- Last wheel of a toy's clockwork, turning at up to about 23 rev/s. Its teeth knock a small rocking anchor to and fro, and that holds the speed down.
- Datum: the wheel's axis, with the anchor's pivot 7.4 away.
- Anchor: two tips, their sharp corners 4.25 from the wheel's axis, 43° either side of the line to the pivot; rounded to 0.2 radius, which leaves them 4.38 from the axis; 1 thick.
- Carrier: a brass pinion with ten tooth stubs, 4.0 across, staked over the wheel to 4.4 across; the grip is 0.5 long.
- Torque: 0.9 N mm at most.
- Oiled; 10,000 needed a year.

The load is tiny, 0.9/4.8 = 0.19 N at a tip, so strength doesn't matter and the wheel can be blanked in one stroke from 0.5 mm DC01, hole and teeth together. That keeps the teeth true to the hole.

It is a star of ten symmetrical teeth, 4.8 mm radius at the tips and 3.2 at the roots. The anchor's rounded tips stand at 4.38, so each tooth overlaps them by 0.42 mm at mid-swing, and the deep gaps leave room for the other tip to swing in. The tips keep a land of 3°, about 0.25 mm, which a die can blank cleanly and which won't wear like a point.

The hole has ten inward keys that fit between the pinion's stubs. About 1.2 mm of metal remains between hole and roots, and the staked head lies inside the root circle.

The part in OpenSCAD (millimetres):

```openscad
// Escape wheel.

$fn = 96;

MODULE = 0.4;
PINION_Z = 10;
ESCAPE_Z = 10;
WHEEL_T = 0.5;
SEAT_D = 4;
SPLINE_D = 3.5;
ESCAPE_R = 4.8;
ESCAPE_ROOT_R = 3.2;
ESCAPE_LAND = 3;  // land and gap in degrees
ESCAPE_GAP = 6;

function polar(r, angle) = [r * cos(angle), r * sin(angle)];

// Fits the pinion's seat, where its teeth are turned down to stubs.
module spline_hole() {
    key = MODULE * 0.9;
    difference() {
        circle(SEAT_D / 2 + 0.02);
        for (k = [0 : PINION_Z - 1])
            rotate((k * 360 + 180) / PINION_Z)
                translate([SPLINE_D / 2, -key / 2])
                    square([SEAT_D - SPLINE_D, key]);
    }
}

module staked_wheel() {
    translate([0, 0, -WHEEL_T])
        linear_extrude(WHEEL_T)
            difference() {
                children();
                spline_hole();
            }
}

pitch = 360 / ESCAPE_Z;
tooth = [
    [ESCAPE_R, -ESCAPE_LAND / 2],
    [ESCAPE_R, ESCAPE_LAND / 2],
    [ESCAPE_ROOT_R, (pitch - ESCAPE_GAP) / 2],
    [ESCAPE_ROOT_R, (pitch + ESCAPE_GAP) / 2]
];

module star() {
    polygon([for (k = [0 : ESCAPE_Z - 1], p = tooth) polar(p[0], k * pitch + p[1])]);
}

staked_wheel() star();
```
